We have a wheel that turns under a fixed shell, and the space between them, inside a certain radius, is under a vacuum of 4 kPa. Please design the seal that closes this gap.

The datum is the shell's flat underside, on the wheel's axis. A round spigot, 81 mm across, hangs 6 mm down from it. The wheel's top is a flat plastic deck 8.5 mm below the datum, smooth from 27 to 52 mm radius. Clips stand up from there outward, so keep inside 51 mm.

The wheel turns both ways at up to 41 rpm, and its height may vary by a few tenths. The seal's drag comes off the drive, so it should stay under 0.1 N m. Water and dust get at it from outside. There are no screws or grooves to use. Yearly need: 120,000.

A flat gasket would drag and couldn't follow the height, so this is a ring with a thin sloping lip. The body is stretched over the spigot, with a bore of 79.6 mm on 81 mm. That holds it without glue, and its back rests on the shell.

The lip slopes outward and down to a radius of about 46.5 mm. Unbent it reaches 0.5 mm below the deck's face, so it stays in touch when the wheel sits a little low. Because it leans outward, the outside air presses it onto the deck. The harder the vacuum, the better it seals.

It is about 1.1 mm thick at the root and 0.85 mm near the edge, thin enough to bend easily. I expect about 0.08 N m of drag, which has to be tested.

Silicone stays supple when wet or cold. It is pressed in a mould that parts behind the sealing edge, so that no flash runs on the deck.

CAD program (CadQuery, mm):

```python
"""Lip ring. A V-ring: stretched over the spigot, its lip runs on the wheel's deck.

The shell's underside, the brief's datum, lies at z = 23 here, and the ring hangs down from it.
"""

import cadquery as cq

BOTTOM = 23
DECK_TOP = 14.5
SPIGOT_R = 40.5
LIP_STRETCH = 0.7
LIP_Z = DECK_TOP - 0.5


r, heel, bore = SPIGOT_R, BOTTOM - 4.5, SPIGOT_R - LIP_STRETCH
ring = (
    cq.Workplane("XZ")
    .polyline([(bore, BOTTOM), (r + 2.4, BOTTOM), (r + 2.4, heel + 0.3), (r + 6.4, LIP_Z + 0.6), (r + 5.8, LIP_Z),
               (r + 1.2, heel), (bore, heel)])
    .close()
    .revolve(360, (0, 0, 0), (0, 1, 0))
)

result = ring
```
